- Shows the laser warning, to IEC 60825-1, on the underside of a drone's scanner.
- It goes on a flat, painted nylon surface. The free area is 60 x 26 mm, between a rating plate, a foot, a hand grip and a drain hole.
- The surface must not be pierced: electronics lie behind it.
- The text has to stay legible for the scanner's life, through spray, sun, grit and wiping with solvent.
- The scanner is set down on gravel, but its feet keep this surface 13 mm clear.
- No load but its own weight and the airflow.
- 60 a year.

A printed sticker would suffer from grit and solvent, so this is a thin metal plate with an anodised face that takes lasting marks. The wording itself is still to be settled. It is laser-cut from 5052 sheet, which needs no tool for 60 a year.

At 42 x 18 mm it leaves room on every side of the 60 x 26 mm area, so it can be placed by hand without touching its neighbours. It is 0.5 mm thick: stiff enough to stay flat, and light enough for adhesive alone, so there are no holes in plate or scanner. The corners are rounded to 2 mm, because a sharp corner would lift first and catch a cleaning cloth.

CAD program (OpenSCAD, mm):

```openscad
// Warning plate.

$fn = 96;

WARNING_SIZE = [42, 18];

module pad(size, z0, z1, r) {
    translate([0, 0, z0])
        linear_extrude(z1 - z0)
            offset(r)
                square([size[0] - 2 * r, size[1] - 2 * r], center = true);
}

pad(WARNING_SIZE, 0, 0.5, 2);
```
